The winding drum of a strap tensioner overhangs from an aluminium wall, and this bearing beside the drum takes most of the strap's pull.

- Wall: 9 mm thick, bored 34 mm.
- Journal: hardened steel, 27.9 mm, turning slowly and in steps.
- Load: 3.9 kN radially, always from nearly the same side.
- The drum's 30 mm shoulder rubs on the outer end, which lies flush with the wall.
- An aluminium lever 10.3 mm from the wall's outer face can drift toward the bearing. It should rub on the bearing and not on the wall.
- One drop of oil a week, in dusty air.
- 6,000 a year.

Slow turning, high load and little oil call for a plain bronze bearing. Phosphor bronze, turned as a simple ring, runs well on hardened steel and spares the aluminium.

The bore is 28 mm and the length 10 mm, so 3.9 kN gives 14 MPa, a light load for this bronze. The length is 1 mm more than the wall's thickness. The inner end therefore stands proud, and the lever meets bronze before it can reach the wall.

The outside is 34.07 mm, a press fit of 0.07 mm in the wall. Pressing closes the bore by about 0.04 mm, which leaves roughly 0.06 mm of play on the journal. Chamfers of 0.3 mm at both ends start the bush in its hole and the journal in the bush.

CAD program (CadQuery, mm):

```python
"""Near bush."""

import cadquery as cq

NEAR_BUSH = (28, 34, 10)  # bore, outside, length
NEAR_PRESS = 0.07


def make_bush(bore, outside, length, over=0):
    return (
        cq.Workplane("XY")
        .circle((outside + over) / 2)
        .circle(bore / 2)
        .extrude(length)
        .edges("%CIRCLE")
        .chamfer(0.3)
    )


result = make_bush(*NEAR_BUSH, NEAR_PRESS)
```
